A small stepper motor has to stand on a flat mounting plate and drive a toothed belt. The motor is 42.3 mm square, with a 22 mm pilot 2 mm high and M3 threads on a 31 mm square; its axis runs parallel to the plate, 28 mm from it. Measured from the motor's face toward the pulley, the belt runs at 17.5 mm and pulls along the plate with about 70 N at full motor torque. Two M4 screws come through the plate from its far side, 17 mm from the motor's face and 12 mm to each side of its axis, and slide in slots to tighten the belt. The bracket sits inside a closed, dry housing. Two go into each machine, 600 a year.

An angle of folded sheet does this job: one leg carries the motor, the other lies on the plate. I use 2.66 mm 5052-H32, laser-cut and folded to a 3 mm inner radius.

The motor leg is 44 mm wide, just over the motor, with a 22.3 mm hole for the pilot and four 3.4 mm holes. The foot is 25 mm long and points toward the pulley. Its screws then lie within 0.5 mm of the belt's plane, so the pull hardly twists the bracket about them.

The screws come from behind the plate, where nobody can hold a nut on this side. Two M4 clinch nuts in the foot solve that, in 5.4 mm holes. They also let the bracket slide while the screws are loose. The housing is dry, so the aluminium stays bare; tumbling takes off the burrs.

The model, in CadQuery:

```python
"""Stepper bracket. About the motor's axis, with the motor's face on z = 0."""

import cadquery as cq

T27 = 2.66
BEND_RADIUS = {T27: 3}
CLEAR = {3: 3.4}
CLINCH_HOLE = {4: 5.4}


def pairs(xs, ys):
    return [(x, y) for x in xs for y in ys]


def corners(x, y):
    return pairs((-x, x), (-y, y))


STEPPER_RISE = 28
STEPPER_HOLES = corners(15.5, 15.5)
STEPPER_FOOT_SCREWS = pairs((17,), (-12, 12))
STEPPER_NUTS = [(y, z) for z, y in STEPPER_FOOT_SCREWS]

# Folded sheet: the motor's plate and the upright foot
bracket = (
    cq.Workplane("XZ")
    .polyline([
        (-STEPPER_RISE, 0),
        (22, 0),
        (22, T27),
        (T27 - STEPPER_RISE, T27),
        (T27 - STEPPER_RISE, 25),
        (-STEPPER_RISE, 25),
    ])
    .close()
    .extrude(22, both=True)
)
bracket = bracket.edges(
    cq.selectors.NearestToPointSelector((T27 - STEPPER_RISE, 0, T27))
).fillet(BEND_RADIUS[T27])
bracket = bracket.edges("<X and <Z").fillet(BEND_RADIUS[T27] + T27)

# Motor's boss and screws
bracket = (
    bracket.copyWorkplane(cq.Workplane("XY", origin=(0, 0, T27)))
    .pushPoints([(0, 0)])
    .hole(22.3)
)
bracket = (
    bracket.copyWorkplane(cq.Workplane("XY", origin=(0, 0, T27)))
    .pushPoints(STEPPER_HOLES)
    .hole(CLEAR[3])
)

# Clinch nuts in the foot
bracket = (
    bracket.copyWorkplane(cq.Workplane("YZ", origin=(T27 - STEPPER_RISE, 0, 0)))
    .pushPoints(STEPPER_NUTS)
    .hole(CLINCH_HOLE[4])
)

result = bracket
```
